Through the middle of a pneumatic gripper runs a passage for a 10 mm ejector rod, with coolant about, and this fixed part lines it. Measured from its foot, it stands in a 14.06 mm socket that holds a resting O-ring at 2.6 mm; a hollow piston stem with a 14.29 mm bore slides along it, and the stem's O-ring works between 24.2 and 29.7 mm. The upper socket, also 14.06 mm, has its floor at 62.1 mm, and both sockets open into 12 mm holes. Between the two O-rings, 6.9 bar presses from outside; on assembly both rings, squeezed to 13.4 mm inside at the least, have to pass over an end without being cut. The need is 600 a year.

This is a seal track first and a lining second, so it has to stay smooth in coolant. 303 stainless is mostly sold as free-cutting bar, so the tube is turned and bored on the lathe. Its outside is ground to 14 mm for the O-rings, then blackened.

The bore is 12 mm, flush with the holes at both ends, so the rod meets no step. That leaves a 1 mm wall, which the outside pressure loads with only 0.69 × 7 / 1 = 4.8 MPa.

The length is 61.85 mm, 0.25 mm short of the upper socket's floor, so the tube is never squeezed endways. Both ends taper to 13.2 mm over 0.7 mm. That is smaller than the 13.4 mm of the tightest ring, so the O-rings ride up the slope and don't meet an edge.

The model, in CadQuery:

```python
"""Centre tube. Lines the through-hole and is the inner seal's track; z = 0 is its foot."""

import cadquery as cq

SEAL_LEAD_R = 0.4
TOP_Z = 64.3
RING_T = 2.5
HOLE_D = 12
TUBE_D = 14
TUBE_FOOT_Z = 1.5
TUBE_SOCKET, TUBE_FLOAT, TUBE_LEAD = 1.8, 0.25, 0.7
RING_Z = TOP_Z - RING_T
TUBE_L = RING_Z + TUBE_SOCKET - TUBE_FLOAT - TUBE_FOOT_Z

out, hole = TUBE_D / 2, HOLE_D / 2
# A lead-in for the seals at each end
tube = (
    cq.Workplane("XZ")
    .polyline([(hole, 0), (out - SEAL_LEAD_R, 0), (out, TUBE_LEAD), (out, TUBE_L - TUBE_LEAD),
               (out - SEAL_LEAD_R, TUBE_L), (hole, TUBE_L)])
    .close()
    .revolve(360, (0, 0, 0), (0, 1, 0))
)

result = tube
```
